Rain and spray mist must stay out where a drone's canopy meets its electronics housing, and this seal does that job. The canopy is pushed on from above and comes off for service.

Take the centre of the housing's flat top rim as datum, z up. The reference outline has ten corners: (±55, ±159), (±134, ±80) and (±116, 0) mm. Inside that outline lie:
- the canopy's inner face, 2.75 mm in at z 0 and 3.15 mm in at z 4.5;
- the outer edge of the rim, 3.8 mm in;
- the outer face of an upstand on the housing, 5.1 mm in and 4.5 mm high.

The canopy's screws pull downward only, so nothing but the canopy's own fit presses on the seal. It works from 0 to 40 °C. We need 3,000 a year.

The gap between upstand and canopy is 2.35 mm at the bottom and 1.95 mm at the top. I fill it with a strip 3 mm wide, which is squeezed by 22% below and 35% above, about 28% on average. Closed-cell foam takes that without soaking up water.

I cut the seal as one closed ring from 4.5 mm self-adhesive sheet on a steel-rule die. It has no joint to leak, and the sheet's thickness matches the upstand. The ring's inner edge follows the upstand, with 1 mm corners; the outer corners are rounded to 5 mm.

The adhesive is on the underside, and only 1.3 mm of the width rests on the rim. That holds the ring in place while the canopy is off. Once it is on, the squeeze does the holding.

The model, in FreeCAD:

```python
"""Canopy seal."""

import FreeCAD as App
import Part
from FreeCAD import Vector

PLAN = ((55, 159), (134, 80), (116, 0))  # end corner, side corner, waist
SEAL_T, SEAL_W, SEAL_BACK, SEAL_CORNERS = 4.5, 3, 5.1, (5, 1)  # the canopy's skirt squeezes its width by 28%


def both_sides(half):
    """A whole outline from its right half."""
    return [*half, *[(-x, y) for x, y in reversed(half) if x]]


def pad(points, height, radius):
    """A polygon drawn up from the XY plane, with its upright edges rounded."""
    solid = Part.Face(Part.makePolygon([*points, points[0]])).extrude(Vector(0, 0, height))
    upright = [e for e in solid.Edges if abs(e.CenterOfMass.z - height / 2) < 1e-6]
    return solid.makeFillet(radius, upright)


def inset(points, by):
    """An anticlockwise polygon with its sides moved inward."""
    corners = [Vector(x, y, 0) for x, y in points]
    normals = [Vector(0, 0, 1).cross(b - a).normalize() for a, b in zip(corners, [*corners[1:], corners[0]])]
    return [c + (m + n) * (by / (1 + m.dot(n))) for c, m, n in zip(corners, [normals[-1], *normals], normals)]


def plan_points():
    (ax, ay), (bx, by), waist = PLAN
    return both_sides([(ax, -ay), (bx, -by), waist, (bx, by), (ax, ay)])


SEAL_EDGES = [inset(plan_points(), by) for by in (SEAL_BACK - SEAL_W, SEAL_BACK)]

seal = pad(SEAL_EDGES[0], SEAL_T, SEAL_CORNERS[0]).cut(pad(SEAL_EDGES[1], SEAL_T, SEAL_CORNERS[1]))

result = seal
Part.show(result)
```
